- Closes in the input bearings of a robot's wrist reducer, so that the input keeps its depth.
- Datum: the wrist's bend axis, at the reducer's back.
- Reducer: its back is a fixed rim, 56.6 mm inside and 62 outside.
- Cap over it: a bore of 62 mm, with a flat floor 1 mm from the reducer's back.
- Bearings: two of 17 × 26 × 5 in the cap, the first one level with that floor. The outer rings stand still and the inner ones turn.
- Input shaft: 20 mm across where it passes, at up to 4,500 rpm.
- Thrust: under 100 N, either way.
- Greased, and not reached again in service.
- One per robot, 800 a year.

The gap between reducer and cap is 1 mm, so the part is a flat disc of that thickness. Precision strip holds the thickness without grinding. Stainless 304 needs no coat, which would add to it.

The disc is 61.6 mm across and drops into the 62 mm bore with 0.2 mm to spare all round. Its hole is 24 mm. That leaves 1 mm of overlap on the outer ring's edge, and 2 mm of air round the turning shaft.

From the ring the thrust crosses the disc to the reducer's rim. How far 1 mm of steel gives way there is still to be tested. The disc is laser-cut, then tumbled, because a burr would hold it off its seats.

The part in FreeCAD (millimetres):

```python
"""Bearing retainer."""

import FreeCAD as App
import Part
from FreeCAD import Vector

J5_BACK_D = 62
LIP_BORE = 24
RETAINER_T = 1

disc = Part.makeCylinder(J5_BACK_D / 2 - 0.2, RETAINER_T)
bore = Part.makeCylinder(LIP_BORE / 2, RETAINER_T + 2, Vector(0, 0, -1))

result = disc.cut(bore)
Part.show(result)
```
